In a two-link transfer arm, each outer joint turns on a crossed roller bearing held under the lower link's lid. The next member sits above the lid and is carried through a 68 mm hole in it. Design the piece between bearing and member.

Datum is the top face of the bearing's inner ring. The ring has a 35 mm bore, eight M4 threads on a 45 mm circle and a face that ends at 65.5 mm diameter; the outer ring begins at 66.5 mm and moves against it. The upper member's underside is 7 mm above the datum. It too has a 35 mm bore and eight holes on the 45 mm circle, and it must be centred on the bearing. At the elbow a 31 mm post, fixed to the lower link, stands up through the middle of the bearing and on into the upper member; the piece turns round it. The wrist has no post.

With a full pod at full reach the joint carries at most 90 N m of tilt, and 16 N m about its axis. Keep it light, since it rides on the arm. Clean room; 600 a year, for two joints.

The spacer must centre two bores on each other and pass a tilting moment through a short height. A turned ring in 6061 does it at little weight, with both ends alike, so it can't go in upside down.

The body is 7 mm high and 62 mm in diameter. That is nearly the whole face of the inner ring, yet 2.25 mm short of the outer ring, which moves. At each end a spigot 34.96 mm in diameter and 3 mm high enters the 35 mm bores with a sliding fit.

Eight 4.5 mm holes let the screws pass from the upper member into the bearing's threads. Under 90 N m the most loaded screw sees 4 × 90 / (8 × 0.045) = 1 kN, which an M4 screw's clamping covers. The middle is bored out to 32 mm, which clears the elbow's fixed post by 0.5 mm all round and saves weight; it must not be made smaller. The part is anodised, with the fits masked.

CAD program (FreeCAD, mm):

```python
"""Joint spacer."""

import math

import FreeCAD as App
import Part
from FreeCAD import Vector

ARM_Z = (41, 87)
ARM_H = 37
LID_Z = tuple(z + ARM_H for z in ARM_Z)
LID_BOSS_H = 2
RING_TOP = tuple(z + LID_BOSS_H for z in LID_Z)
RING_LAND = 62
SPIGOT_H = 3
JOINT_BORE = 32
SLIP = 0.04
RING_BORE = 35
RING_INNER_PCD = 45
CLEARANCE = {3: 3.4, 4: 4.5, 5: 5.5, 6: 6.6, 8: 9, 10: 11}


def ring_screw_holes(height):
    holes = []
    for k in range(8):
        angle = math.radians(k * 45)
        x = RING_INNER_PCD / 2 * math.cos(angle)
        y = RING_INNER_PCD / 2 * math.sin(angle)
        holes.append(Part.makeCylinder(CLEARANCE[4] / 2, height + 2, Vector(x, y, -1)))
    return holes


def make_joint_spacer():
    height = ARM_Z[1] - RING_TOP[0]
    bore = JOINT_BORE / 2
    spigot = (RING_BORE - SLIP) / 2
    land = RING_LAND / 2
    # (radius, z) of the lower half, from the bore out to the rim
    half = [
        (bore, -SPIGOT_H + 0.3),
        (bore + 0.3, -SPIGOT_H),
        (spigot - 0.5, -SPIGOT_H),
        (spigot, -SPIGOT_H + 0.5),
        (spigot, 0),
        (land - 0.3, 0),
        (land, 0.3),
    ]
    profile = half + [(r, height - z) for r, z in reversed(half)]
    points = [Vector(r, 0, z) for r, z in profile]
    face = Part.Face(Part.makePolygon(points + points[:1]))
    spacer = face.revolve(Vector(0, 0, 0), Vector(0, 0, 1), 360)
    for hole in ring_screw_holes(height):
        spacer = spacer.cut(hole)
    return spacer


result = make_joint_spacer()
Part.show(result)
```
